Close the top of a steel arch post that stands outdoors in rain and spray. The post is a channel folded from 2.5 mm sheet, open at the back for 380 mm between two 40 mm lips. Its inside measures 455 by 195 mm, with corner radii of 2.5 mm, and the cap must lie flush with its upper end. It is welded in before the whole post is dipped in zinc, so air and zinc need a way past it.

On one post in four, a small bracket with a 150 g signal lamp is welded on top, and the lamp's cable comes up through an M12 gland in the middle of the cap. There is no other load. The yearly need is 240, and one pattern should serve every post.

With only a lamp to carry, the cap can be plain 2.5 mm S235 sheet, laser-cut and welded in. It measures 454 by 194 mm, which leaves 0.5 mm on each side. A folded post can easily come out 0.5 mm narrow, and a cap with only 0.1 mm on each side wouldn't drop in then. A gap of 0.5 mm is still close enough to weld without filler strips. The corners have a 3.5 mm radius, larger than the post's 2.5 mm, so they don't ride up on the bends.

One 13 mm hole in the middle does two jobs. In the bath it lets air and zinc past the cap, while the post itself fills and drains through its open back. Later it takes the M12 gland with room for zinc and paint. Every cap has it, so there is no special version for the lamp.

CAD program (CadQuery, mm):

```python
"""Post cap."""

import cadquery as cq

SHEET = 2.5
BEND_R = 2.5
VENT = 12
COATED = 1  # play of a cut hole, of which zinc and paint take 0.3
FACE = 460
DEPTH = 200
PLAY = 1  # both sides together; a folded post can come out 0.5 narrow

result = (
    cq.Workplane("XY")
    .rect(FACE - 2 * SHEET - PLAY, DEPTH - 2 * SHEET - PLAY)
    .extrude(SHEET)
    .edges("|Z")
    .fillet(BEND_R + 1)
    .faces(">Z")
    .workplane(origin=(0, 0, SHEET))
    .hole(VENT + COATED)  # zinc vent; on one post it takes the lamp's M12 gland
)
```
